Two upright hoops of 38.1 mm wide flat bar, their middles 600 mm apart, carry a small table in front of a robot. They need a tie across their front legs that keeps them parallel and stops the table racking when someone leans on it. The tie lies against the legs' rear faces; each leg has two 6.6 mm holes, 48 mm apart in height. Two sheet-metal hangers, each with a hand-held terminal of about 2 kg, fasten to its front with M4 screws on 164 × 26 mm rectangles, centred 180 mm left and right of the middle. Nothing may stick out sideways past the hoops. 50 a year.

Racking tries to turn the hoops against the tie, so the joint needs height: two M6 screws 48 mm apart at each end, where a single one would act as a hinge. A stock channel of 76.2 × 25.4 × 3 mm has a web high enough for them. Its flanges stiffen it against a push from the front and hide the nuts behind.

It is S235, sawn to 638.1 mm, flush with the hoops' outer edges, then drilled and painted. At 50 a year a standard section beats anything bent or welded.

The web faces forward and gives the hangers a flat seat. Each has four 4.5 mm holes, at 98 and 262 mm from the middle and 13 mm above and below the centre line. The hangers' screws therefore stay clear of the M6 pairs at 300 mm.

CAD program (OpenSCAD, mm):

```openscad
// Table rail. A channel: its front face is z = 0.

$fn = 96;

// ISO 273 clearance holes
CLEAR_M4 = 4.5;
CLEAR_M6 = 6.6;
HOOP_X = 300;
HOOP_W = 38.1;
RAIL_H = 76.2;
RAIL_W = 25.4;
RAIL_WALL = 3;
RAIL_SCREWS = 48;
HANGER_X = 180;
HANGER_HOLES = [164, 26];

length = 2 * HOOP_X + HOOP_W;
eps = 0.01;

module slab(width, length, start, end) {
    translate([-width / 2, -length / 2, start])
        cube([width, length, end - start]);
}

// Holes run through the web, from its rear face to its front.
module drilled(d) {
    translate([0, 0, -eps])
        cylinder(d = d, h = RAIL_WALL + 2 * eps);
}

module rail_screws() {
    for (side = [-1, 1])
        translate([0, side * RAIL_SCREWS / 2, 0])
            drilled(CLEAR_M6);
}

module hanger_screws() {
    for (sx = [-1, 1], sy = [-1, 1])
        translate([sx * HANGER_HOLES[0] / 2, sy * HANGER_HOLES[1] / 2, 0])
            drilled(CLEAR_M4);
}

module rail() {
    difference() {
        slab(length, RAIL_H, 0, RAIL_W);
        slab(length + 2 * eps, RAIL_H - 2 * RAIL_WALL, RAIL_WALL, RAIL_W + eps);
        for (side = [-1, 1]) {
            translate([side * HOOP_X, 0, 0]) rail_screws();
            translate([side * HANGER_X, 0, 0]) hanger_screws();
        }
    }
}

rail();
```
